Solder wire is drawn from a 250 g spool that must turn freely but with an adjustable drag, on a spindle standing out from a 3 mm steel plate. The spool has an 18 mm bore, is 48 mm wide, weighs 270 g full, and starts 4 mm in front of the plate; against its outer face come a washer 3 mm thick, a 10 mm long spring and an M6 thumb nut 10 mm long, all threaded over the spindle's end. A single M5 screw through the plate holds the spindle from behind. Operators change spools by hand several times a week, and 300 machines a year each take one.

One turned piece does the carrying, spacing and clamping. At its foot a 22 mm flange, 4 mm thick, spaces the spool off the plate and gives the M5 screw a broad seat to pull against. The thread is 10 mm deep.

The journal is 17.6 mm, 0.4 mm under the spool's bore, so spools slide on easily; a taper at its end helps them start. It ends 0.5 mm short of the spool's outer face. Without that gap the washer would press on the spindle, and the spring would give no drag.

Beyond it a 6 mm stud carries washer, spring and nut. They need 23 mm past the spool, and it has 25.6 mm.

The load is only 2.7 N at 28 mm from the plate. Free-cutting steel suits such a long cut, and nickel protects the surface that hands touch.

CAD program (build123d, mm):

```python
"""Spool spindle. The plate's front face is at z = -12, and the spindle stands out from it along +z."""

from build123d import *

FEEDER_T = 12
SPOOL_Z = (-8, 40)
PITCH = {2: 0.4, 3: 0.5, 4: 0.7, 5: 0.8, 6: 1, 8: 1.25}
PX = (1, 0, 0)
PY = (0, 1, 0)
PZ = (0, 0, 1)
CUT = Mode.SUBTRACT


def facing(at, z, x=None):
    """A place whose z points the given way."""
    return Plane(at, x_dir=x or (PY if abs(Vector(z).X) > 0.9 else PX), z_dir=z).location


def outline(points, plane=Plane.XY, holes=()):
    """A sketch through corners (x, y) or (x, y, radius), less such holes."""
    with BuildSketch(plane) as sketch:
        for corners, mode in [(points, Mode.ADD), *[(hole, CUT) for hole in holes]]:
            area = sum(a[0] * b[1] - b[0] * a[1] for a, b in zip(corners, corners[1:] + corners[:1]))
            Polygon(*[c[:2] for c in corners[::1 if area > 0 else -1]], align=None, mode=mode)
            for x, y, radius in [c for c in corners if len(c) == 3 and c[2]]:
                fillet(sketch.vertices().sort_by_distance((x, y, 0))[0], radius)
    return sketch.sketch


def turned(profile):
    """A piece of revolution from corners (radius, z)."""
    with BuildPart() as piece:
        revolve(outline(profile, Plane.XZ), Axis.Z)
    return piece.part


def blind_thread(m, depth, top=0):
    core, drilled = (m - PITCH[m]) / 2, top - depth - 3 * PITCH[m]
    return [(0, top), (m / 2, top), (m / 2, top - depth), (core, top - depth), (core, drilled), (0, drilled - 0.6 * core)]


def tapped(at, way, m, depth):
    tool = turned(blind_thread(m, depth))
    with Locations(facing(at, -Vector(way))):
        add(tool, mode=CUT)


low, high = SPOOL_Z
with BuildPart() as spindle:
    revolve(outline([(0, -FEEDER_T), (11, -FEEDER_T), (11, low), (8.8, low), (8.8, high - 1.5), (7.8, high - 0.5), (3, high - 0.5), (3, high + 25), (2.4, high + 25.6), (0, high + 25.6)], Plane.XZ), Axis.Z)
    tapped((0, 0, -FEEDER_T), PZ, 5, 10)

result = spindle.part
```
